A piston with 76 N to spare must press a clamp jaw with at least 2,300 N; size the contacts for 2,500 N. Your part is the wedge between them. It moves 5 mm, and the jaw needs 0.10 mm, plus a reserve for wear.

Datum is the wedge's shoulder on the aluminium piston, which has a 6 H7 hole 5.3 mm deep, countersunk to 7.2 mm across. Two upright rollers, 4 x 8 mm, flank the wedge 13.9 mm from the datum at rest, and roll 2.5 mm toward it during the stroke. The outer one bears on a fixed track parallel to the stroke, and its contact line lies 1.0 mm from the axis. The inner one drives the jaw. A shared cage keeps the rollers opposite each other. The rollers may creep, and must be brought home on each return.

A fixed pin stands 1.8 mm inboard of the axis, from 8.9 mm on. The tunnel is 8.5 mm across and ends at 21.2 mm. Greased, 0 to 60 °C, 4 million strokes, 2,000 a year.

The ratio has to beat 2,300 / 76 = 30 with something left for rolling losses. A 1.6 degree slope gives 35.8, and 5 mm of stroke then moves the jaw 0.14 mm.

Roller pressure reaches about 2,450 MPa at 2,500 N, so I use O1 tool steel, hardened, with both tracks ground. The blank is turned to 8 mm and the tongue is milled from it. Only the inner face slopes; the outer one stays parallel, to suit the fixed track.

The full-diameter shank is just 3.4 mm long, so at full stroke it stops short of the pin. The tip lies at 15.9 mm and reaches 20.9 mm, inside the tunnel. The outer track is sunk 0.25 mm and ends in a 0.9 mm lip at the tip, which catches a crept roller and draws it back. The stud is ground to 6 u6 for a press fit. Radii of 0.5 mm at the tongue's root ease the hardened corners.

The part in FreeCAD (millimetres):

```python
"""Wedge."""

import math

import FreeCAD as App
import Part
from FreeCAD import Vector

SOCKET_D = 6
WEDGE_D, SHANK_L, TONGUE_L, STUD_D, STUD_L = 8, 3.4, 12.5, SOCKET_D + 0.027, 4.6  # stud u6, tight in the warm piston too
TONGUE_X, TAPER, ROOT_R, LEAD_IN = 1.25, 1.6, 0.5, 0.4  # half the tongue at its root; slope of the inner track
STRAIGHT_X, STRAIGHT_L, LIP_L = 1, 7.2, 0.9  # sunk outer track; the lip draws crept rollers home
SLOPE = math.tan(math.radians(TAPER))


def rims(part, d):
    """The round edges of one diameter, from the lowest up."""
    edges = [e for e in part.Edges if isinstance(e.Curve, Part.Circle) and abs(2 * e.Curve.Radius - d) < 1e-3]
    return sorted(edges, key=lambda e: e.CenterOfMass.z)


tip = SHANK_L + TONGUE_L
wedge = Part.makeCylinder(WEDGE_D / 2, tip)
wedge = wedge.makeChamfer(LEAD_IN, [rims(wedge, WEDGE_D)[-1]])
wedge = wedge.fuse(Part.makeCylinder(STUD_D / 2, STUD_L, Vector(0, 0, -STUD_L))).removeSplitter()
wedge = wedge.makeChamfer(LEAD_IN, [rims(wedge, STUD_D)[0]])
wedge = wedge.makeFillet(ROOT_R, [rims(wedge, STUD_D)[-1]])

# Side view, with the lead-in and the sunk track drawn in
taper = math.radians(TAPER)
tip_x = TONGUE_L * SLOPE - TONGUE_X
points = [
    (-WEDGE_D, -STUD_L),
    (WEDGE_D, -STUD_L),
    (WEDGE_D, SHANK_L),
    (TONGUE_X, SHANK_L),
    (TONGUE_X, tip - LIP_L - STRAIGHT_L),
    (STRAIGHT_X, tip - LIP_L - STRAIGHT_L),
    (STRAIGHT_X, tip - LIP_L),
    (TONGUE_X, tip - LIP_L),
    (TONGUE_X, tip - LEAD_IN),
    (TONGUE_X - LEAD_IN, tip),
    (tip_x + LEAD_IN, tip),
    (tip_x - LEAD_IN * math.sin(taper), tip - LEAD_IN * math.cos(taper)),
    (-TONGUE_X, SHANK_L),
    (-WEDGE_D, SHANK_L),
]
outline = Part.makePolygon([Vector(x, -WEDGE_D, z) for x, z in points + points[:1]])
side_view = Part.Face(outline).extrude(Vector(0, 2 * WEDGE_D, 0))
roots = [e for e in side_view.Edges
         if abs(e.CenterOfMass.z - SHANK_L) < 1e-3 and abs(abs(e.CenterOfMass.x) - TONGUE_X) < 1e-3]
side_view = side_view.makeFillet(ROOT_R, roots)

result = wedge.common(side_view).removeSplitter()
Part.show(result)
```
